Please design the rear cap of a handheld laser welding head. It covers the mirror motor and its wiring against dust, spatter and knocks, and comes off for service.

Take the centre of the head block's rear face as datum. That face is 33 mm square with 4 mm corner radii, and has two M2 threads 13.2 mm above centre and 13 mm to either side.

A round motor clamp, 28.9 mm across and 9 mm thick, is already fixed on the same centre. Its left side, seen from behind, is cut to a flat 9.5 mm from centre, which lets the wires by. The motor is 14.3 mm in diameter, its axis lies 1.5 mm above centre, and it ends 25.5 mm behind the face. Its plug and loose wire loops need at least 10 mm more. The wires come in through a groove in the head block, so the cap needs no opening for them.

We build 1,500 heads a year, one cap each.

The cap is square in front and round behind. It is turned from 6061-T6 bar, then milled to the head block's 33 mm outline and anodised. A cone blends the square into a 32.5 mm round over the first 12 mm.

The bore is 29 mm, only 0.05 mm clear of the motor clamp's round rim. At the clamp's flat, 5 mm is left for the wires. The clamp centres the cap, so two screws are enough. They sit in the upper corners, where there is metal outside the bore. Their heads drop into 4.2 mm pockets and bear on 2.5 mm of metal. A small chamfer at the mouth guides the cap over the clamp.

Inside it is 39.5 mm deep. The motor ends at 25.5 mm, which leaves 14 mm for the plug and wire loops. The end wall is 3 mm thick and the round wall 1.75 mm. Ten shallow flutes run along the rear, and 1.3 mm of wall remains beneath them.

The part in CadQuery (millimetres):

```python
"""Motor cap."""

import cadquery as cq

WIDTH = 33
TOP, BOTTOM, EDGE_R = 15, -18, 4
MID = (TOP + BOTTOM) / 2
CAP_AT, CAP_SEAT = [(-13, 11.7), (13, 11.7)], 2.5
FLUTES, FLUTE_D = 10, 4
CAP_L, CAP_D, CAP_BORE, CAP_CONE, CAP_FLUTE_AT = 42.5, 32.5, 29, 12, 25

# (x, diameter), from front to back
OUTSIDE = [(0, 44), (1.5, 44), (CAP_CONE, CAP_D), (CAP_L - 2, CAP_D), (CAP_L - 0.6, CAP_D - 1.2), (CAP_L, CAP_D - 4)]
INSIDE = [(0, CAP_BORE + 0.6), (0.3, CAP_BORE), (CAP_L - 3, CAP_BORE), (CAP_L - 3, 0), (CAP_L, 0)]
CAP_SCREWS = [(y, z - MID) for y, z in CAP_AT]

cap = (
    cq.Workplane("XY")
    .polyline([(x, d / 2) for x, d in OUTSIDE + INSIDE[::-1]])
    .close()
    .revolve(360, (0, 0, 0), (1, 0, 0))
)
section = cq.Workplane("YZ").rect(WIDTH, WIDTH).extrude(CAP_L).edges("|X").fillet(EDGE_R)
cap = cap.intersect(section)

# Flutes along x, which begin with a ball end.
flutes = (
    cq.Workplane("YZ", origin=(CAP_FLUTE_AT, 0, 0))
    .polarArray(CAP_D / 2 + FLUTE_D / 2 - 0.45, 180 / FLUTES, 360, FLUTES)
)
cap = cap.cut(flutes.circle(FLUTE_D / 2).extrude(CAP_L, combine=False))
cap = cap.cut(flutes.sphere(FLUTE_D / 2, combine=False))

screw_heads = (
    cq.Workplane("YZ", origin=(CAP_SEAT, 0, 0))
    .pushPoints(CAP_SCREWS)
    .circle(4.2 / 2)
    .extrude(CAP_CONE - CAP_SEAT)
)
screws = cq.Workplane("YZ").pushPoints(CAP_SCREWS).circle(2.2 / 2).extrude(CAP_SEAT + 0.5)

result = cap.cut(screw_heads).cut(screws)
```
